Three insulated power devices on a server supply's board give off 18 W and must be held and cooled, with their mounting face at most 50 K above the air that a fan draws along the board. Their backs share one upright plane, and their M3 screws are 15 mm above the board. Measured from the 10 W rectifier against the air stream, that is, to the left as one faces the plane, the 6 W transistor is at 23 mm and the 2 W diode at 39 mm. Their nearest leads enter the board 2.7 mm in front of the plane. Behind it there is room for 17.5 mm of depth and 31 mm of height, from −60 to +53 mm. The board has 3.2 mm holes 5 mm behind the plane, at −44 and +47 mm, for fixing from below, and the part is earthed there. Build rate: 100,000 a year.

The section can stay constant along the air stream, so this is a 99 mm length of extruded 6063 aluminium, sawn, drilled and tapped. A 6 mm spine spreads the heat from the devices. Six fins, 1.1 mm thick and 11 mm long, stand behind it with 3.2 mm gaps, and the whole is 17 mm deep and 30.6 mm high.

The surface is about 0.02 m². At an assumed 20 W/m²K, 18 W gives 18/(0.02 × 20) = 45 K, to be tested.

The device holes go right through the spine and come out midway between two fins, so the drill meets no fin. The foot starts 2 mm behind the device plane and is undercut to a height of 4 mm, which puts earthed metal 4.7 mm from the nearest lead centres at the board. Two holes 6 mm deep take the fixing screws.

The model, in CadQuery:

```python
"""Boost sink.

The device plane is x = 0 and the top of the board z = 0. y runs against the air stream from the
sink's front end, the one nearer the fan; the rectifier is at y = 48. Constants named _Y are places
in the whole supply, where this end is at 62; the bridge switches among them are not on this sink.
"""

import cadquery as cq

M3 = 3
SPINE = 6
FINS = 6
FIN_T = 1.1
FIN_PITCH = 4.3
FIN_LENGTH = 11
DEVICE_Z = 15
FOOT_IN = 4
FOOT_DEPTH = 6
SINK_FOOT, UNDERCUT = (2, 8), 4  # the sink is earthed through its foot, which stands back from the devices' leads
BOOST_SINK_Y = (62, 161)
RECTIFIER_Y, BOOST_SWITCH_Y, BOOST_DIODE_Y, BRIDGE_SWITCHES_Y = 110, 133, 149, (198, 182)
SINK_R = 0.4
GBU, TO220 = (22, 18.5, 3.5, 3.5), (10.2, 16, 4.7, 2.7)  # power packages: width, height, thickness, tab
DEVICES = {RECTIFIER_Y: GBU, **dict.fromkeys((BOOST_SWITCH_Y, BOOST_DIODE_Y, *BRIDGE_SWITCHES_Y), TO220)}


FINS_Z = [DEVICE_Z + (k - 1.5) * FIN_PITCH for k in range(FINS)]
SINK_SECTION = [(0, UNDERCUT), (SINK_FOOT[0], UNDERCUT), (SINK_FOOT[0], 0), (SINK_FOOT[1], 0), (SINK_FOOT[1], FINS_Z[0] - FIN_T / 2)] + [  # x, z
    corner for z in FINS_Z for corner in ((SPINE, z - FIN_T / 2), (SPINE + FIN_LENGTH, z - FIN_T / 2), (SPINE + FIN_LENGTH, z + FIN_T / 2), (SPINE, z + FIN_T / 2))
][1:-1] + [(0, FINS_Z[-1] + FIN_T / 2)]


def sink_holes(span):
    """Where devices and feet are screwed on, from the sink's front end."""
    return [y - span[0] for y in DEVICES if span[0] < y < span[1]], [FOOT_IN, span[1] - span[0] - FOOT_IN]


span = BOOST_SINK_Y

devices, feet = sink_holes(span)
sink = (
    cq.Workplane("XZ")
    .polyline(SINK_SECTION)
    .close()
    .extrude(span[0] - span[1])
    .edges("|Y")
    .fillet(SINK_R)
)
device_holes = (
    cq.Workplane("YZ")
    .pushPoints([(y, DEVICE_Z) for y in devices])
    .circle(M3 / 2)
    .extrude(SPINE + 1)
)
foot_holes = (
    cq.Workplane("XY")
    .pushPoints([(sum(SINK_FOOT) / 2, y) for y in feet])
    .circle(M3 / 2)
    .extrude(FOOT_DEPTH)
)

result = sink.cut(device_holes).cut(foot_holes)
```
